Two of these parts carry all of a drone's current from its battery socket to a power board, one for each pole: about 250 A for the motors in hover, 416 A at their rated torque and 620 A for moments, and about 21 A more for everything else. The socket's rear face stands upright over the board. Its M6 terminals are 29 mm above the board and 19 mm to either side of the middle. Behind that face the board runs on for 85 mm, with a screw head 77 mm back, in line with each terminal. Terminal strips begin 38 mm from the middle. The current must spread into the board along its length. Damp, fertiliser-laden air may reach the parts, and the motors shake them. 60,000 are needed a year.

Copper 3 mm thick and 16 mm wide gives 48 mm². In hover that is 5.6 A/mm². The whole path of about 100 mm has a resistance near 0.036 mΩ, so it loses at most about 2.6 W in hover, 6.9 W at the motors' rated torque and 15 W for moments.

The bar is an L. Its 75 mm foot is soldered along the board, so the current spreads over many square centimetres instead of crowding at one joint, and it stops short of the screw head. The 38 mm upright lies against the socket. Its 7 mm hole leaves 0.5 mm round the M6 bolt for errors in height and position.

At 16 mm wide, the two bars stay 22 mm apart and 11 mm from the terminal strips. A die pierces and blanks the flat strip, and one bend with a 3 mm inner radius finishes it. Tin plating protects the copper and helps the solder flow.

The model, in CadQuery:

```python
"""Busbar. Its foot is soldered along the power board, and its upright bolted to the socket."""

import cadquery as cq

BAR_W = 16
BAR_T = 3
BAR_FOOT = 75
BAR_H = 38
BAR_BOLT_Z = 29
BAR_HOLE = 7

bar = (
    cq.Workplane("YZ")
    .moveTo(2 * BAR_T, 0)
    .lineTo(BAR_FOOT, 0)
    .lineTo(BAR_FOOT, BAR_T)
    .lineTo(2 * BAR_T, BAR_T)
    .tangentArcPoint((BAR_T, 2 * BAR_T), relative=False)
    .lineTo(BAR_T, BAR_H)
    .lineTo(0, BAR_H)
    .lineTo(0, 2 * BAR_T)
    .tangentArcPoint((2 * BAR_T, 0), relative=False)
    .close()
    .extrude(BAR_W / 2, both=True)
)
bar = bar.cut(
    cq.Workplane("XZ", origin=(0, 0, BAR_BOLT_Z)).circle(BAR_HOLE / 2).extrude(-BAR_T)
)

result = bar
```
